- Links a slow turntable to a gripper beam that must rock by 2.1° every way.
- Datum: the turntable's top face, on its axis.
- Turntable: the inner ring turns. It has a 55 mm bore, its face reaches 84 across, and eight M5 threads lie on a 65 circle, every 45° from x; the four on the x and y axes are taken from below. The outer ring stands still, level with it.
- Beam: hangs on a spherical bearing, GE 25 (outer ring 42 x 16), centred 2 above the datum. Cables pass through its bore.
- Four sprung feet in the beam, 8 mm across where they bear, rest on this part 7 above the datum, at (±40, ±13), with up to 346 N each before they give.
- A 6 mm pin in the beam, at y = 42, ends 2.8 above the datum and carries 8 N m of turning, and 20 N m at the drive's peak.
- Room in the beam: 101 across up to 8.8 above the datum, 52 across up to 14.5, and a 10 mm well over each of the four free threads.
- Pull along the axis: 300 N. Indoors.
- 60 a year.

Nearly every surface is round and about one axis, so the hub is turned from 6061 and anodised.

- A spigot of 54.96 mm, 6 deep, centres it in the turntable. A land of 76 mm touches only the turning ring. Outside it the plate is raised by 1 mm, clear of the still one.
- The plate is 98 mm across, so the feet, 42 mm from the axis, stand fully on it.
- The bearing is pressed into a 41.95 mm seat from below, against a lip 3 mm thick, which takes the 300 N pull. A push the other way goes through the four feet, good for 1,380 N. When the beam tips, two of them push it off with 692 N before they give, and the lip holds that on top of the pull: 992 N, or 2.5 MPa in shear.
- The lip's 37 mm bore clears the 35.5 mm ball.
- The pin runs in a 6.5 mm hole, so the beam can rock. 8 N m at 42 mm is 190 N, or 7.5 MPa on the plate. The peak of 20 N m makes 476 N, or 19 MPa, which 6061 bears easily.

Spigot and bearing seat are finished in one chucking, so the ball lies on the turning axis. Four 5.5 mm holes take the screws.

The part in build123d (millimetres):

```python
"""Align hub. Stands on the turn ring and holds the ball. The datum, the turntable's top face, lies at z = 105."""

import math
from build123d import *

X, Y, Z = Vector(1, 0, 0), Vector(0, 1, 0), Vector(0, 0, 1)
LOW = (Align.CENTER, Align.CENTER, Align.MIN)
CLEAR = {3: 3.4, 4: 4.5, 5: 5.5, 6: 6.6, 8: 9.0}
LEAD_IN = 0.5
SLIP = 0.04


def polar(radius, angle):
    return radius * math.cos(math.radians(angle)), radius * math.sin(math.radians(angle))


def ring_of(diameter, count, start=0):
    return [polar(diameter / 2, start + 360 * k / count) for k in range(count)]


HOUSING_Z = (54, 105)
TURN = dict(bore=55, outside=120, width=15, rollers=85, inner=65, outer=105, m=5, count=8, sink=5.4, start=22.5)
BALL = dict(bore=25, outside=42, sphere=35.5, inner=20, outer=16)  # GE 25
BALL_Z = 107
BALL_GRIP = 0.05  # the outer ring is pressed into a seat this much smaller
PLATE_D, PLATE_Z, PLATE_LAND, CUP_D, CUP_TOP, CUP_LIP = 98, 112, 76, 50, 118, 37
KEY_R = 42
KEY_HOLE = 6.5


def facing(point, out, x=None):
    out = Vector(out)
    return Location(Plane(point, x_dir=x or (Y if abs(out.X) > 0.9 else X), z_dir=out))


def boss(points, out, d, height, mode=Mode.ADD):
    with Locations(*[facing(p, out) for p in points]):
        Cylinder(d / 2, height, align=LOW, mode=mode)


def drill(points, out, d, depth):
    boss(points, -Vector(out), d, depth, Mode.SUBTRACT)


def outline(plane, points, radius=0):
    """A closed sketch. A third number in a point rounds that corner; radius rounds the others."""
    with BuildSketch() as sketch:
        with BuildLine():
            Polyline(*[p[:2] for p in points], close=True)
        make_face()
        for p in points:
            if r := p[2] if len(p) > 2 else radius:
                fillet(sketch.vertices().sort_by_distance((p[0], p[1], 0))[0], r)
    face = sketch.face()
    return plane * (face if face.normal_at().Z > 0 else -face)


def turned(points):
    """Revolves a profile of (radius, z) about z."""
    revolve(outline(Plane.XZ, points), axis=Axis.Z)


def on_z(z, points):
    return [(x, y, z) for x, y in points]


HUB_SCREWS = ring_of(TURN["inner"], 4, 45)

seat_r, spigot, c, ring = (BALL["outside"] - BALL_GRIP) / 2, (TURN["bore"] - SLIP) / 2, LEAD_IN, HOUSING_Z[1]
low, high = BALL_Z - BALL["outer"] / 2, BALL_Z + BALL["outer"] / 2
with BuildPart() as hub:
    turned([(seat_r, low + c), (seat_r + c, low), (spigot - c, low), (spigot, low + c), (spigot, ring), (PLATE_LAND / 2, ring), (PLATE_LAND / 2, ring + 1), (PLATE_D / 2, ring + 1), (PLATE_D / 2, PLATE_Z),
            (CUP_D / 2, PLATE_Z), (CUP_D / 2, CUP_TOP), (CUP_LIP / 2, CUP_TOP), (CUP_LIP / 2, high), (seat_r, high)])
    drill(on_z(PLATE_Z, HUB_SCREWS), Z, CLEAR[5], PLATE_Z - ring)
    drill([(0, KEY_R, PLATE_Z)], Z, KEY_HOLE, PLATE_Z - ring)

result = hub.part
```
